A long, thin cover closes the top of a slide and is held only at its ends. This part joins one end of the cover to the slide's end plate.

Measure x from the slide's centre line and z from its mounting face.

- End plate: M3 screws at x = ±16, z = 49, coming through the plate along the slide.
- Cover: 2 mm thick, its flat underside at z = 58 out to x = ±17.8, then falling gently. Ribs hang from it at x = ±22.9. Two M3 countersunk screws come from above at x = ±12.5, 5 mm from the plate.
- A 10 mm diameter buffer sits below, centred at z = 36.
- The carriage meets the buffer 15 mm from the plate's inner face, and may squeeze it by up to 5 mm.
- Load: half the cover's weight and a hand's push, say 50 N.
- Quantity: 1200 a year, indoors.

The part has to turn a screwed joint through a right angle in very little room, so I make it a small solid block of 6061, milled from plate. Bent sheet would need nuts or inserts for four M3 screws; here the threads are cut straight into the metal.

It is 42 mm wide, which leaves 1.9 mm to the cover's rib on each side, and 10 mm thick along the slide. That thickness holds the plate's screws in through threads and puts the cover's screws, 5 mm from the plate, in the middle of the top edge. Their threads are 7 mm deep.

The underside is at z = 44, which is 3 mm above the buffer. The top is flat at z = 58, where the cover rests, and its two corners slope away so that only the flat touches. With 50 N shared by two M3 screws, strength doesn't decide anything.

The part in CadQuery (millimetres):

```python
"""Cover block."""

import cadquery as cq

PITCH = {3: 0.5}
RUN_OUT = 3  # pitches of tap drill under a blind thread

HEIGHT = 60
COVER_T = 2
ROOF = HEIGHT - COVER_T

COVER_BLOCK_T = 10
COVER_BLOCK = [(21, 44), (21, 55.5), (17.5, ROOF), (-17.5, ROOF), (-21, 55.5), (-21, 44)]
COVER_BLOCK_X, COVER_BLOCK_Z, X_COVER_X = 16, 49, 12.5
THREAD, THREAD_DEPTH = 3, 7

result = (
    cq.Workplane("XZ")
    .polyline(COVER_BLOCK)
    .close()
    .extrude(-COVER_BLOCK_T)
    # through threads in the front
    .copyWorkplane(cq.Workplane("XZ"))
    .pushPoints([(-COVER_BLOCK_X, COVER_BLOCK_Z), (COVER_BLOCK_X, COVER_BLOCK_Z)])
    .hole(THREAD, COVER_BLOCK_T)
    # blind cover threads in the top, with the tap drill's run-out below
    .copyWorkplane(cq.Workplane("XY", origin=(0, COVER_BLOCK_T / 2, ROOF)))
    .pushPoints([(-X_COVER_X, 0), (X_COVER_X, 0)])
    .cboreHole(
        THREAD - PITCH[THREAD],
        THREAD,
        THREAD_DEPTH,
        THREAD_DEPTH + RUN_OUT * PITCH[THREAD],
    )
)
```
